- A robot's wrist belts are hooked on and checked through two windows in a cast aluminium housing. This part closes them in service and keeps out spatter and fingers.
- The windows open in one flat face. Measured from the face's middle, they reach from 10 to 40 mm on each side.
- The face is 21 mm high, from a ledge below to a motor plate above, and the windows take its full height.
- The flat is at least 51 mm long on each side of the middle. Beyond that the wall curves away.
- A fitter takes it off for each belt check, with the motors in place.
- No load beyond handling; no oil behind it.
- One per robot, 1,200 a year

With no load and no oil to hold back, a flat strip is enough. I make it 102 x 20 mm, which covers the 80 mm across both windows and leaves 0.5 mm to ledge and motor plate, so it never jams. Those slits would not hold a liquid, but none is there.

There is metal between the windows and beyond 40 mm. I put one screw at 46 mm on each side, at mid-height, to hold both ends down. The 4.5 mm holes suit M4 and leave 2.75 mm to the strip's ends. Two screws make it quick to remove.

Steel sheet of 1.52 mm in S235 stands up to spatter, where a plastic cover would be burned through. It is laser-cut with no bends. The 3 mm corners and a tumbled edge are kind to the fitter's hands, and paint keeps off rust.

The model, in CadQuery:

```python
"""Belt cover. The origin is at the middle of the face's lower edge, on the ledge; y runs up to the motor plate, z out of the face."""

import cadquery as cq

CLEAR = {3: 3.4, 4: 4.5, 5: 5.5, 6: 6.6, 8: 9, 10: 11, 16: 18}
COVER_SHEET = 1.52
BELT_COVER = (102, 20)
BELT_COVER_SCREWS = [(46, 10.5), (-46, 10.5)]

result = (
    cq.Workplane("XY")
    .center(0, BELT_COVER_SCREWS[0][1])
    .rect(*BELT_COVER)
    .extrude(COVER_SHEET)
    .edges("|Z")
    .fillet(3)
    .faces(">Z")
    .workplane(origin=(0, 0, 0))
    .pushPoints(BELT_COVER_SCREWS)
    .hole(CLEAR[4])
)
```
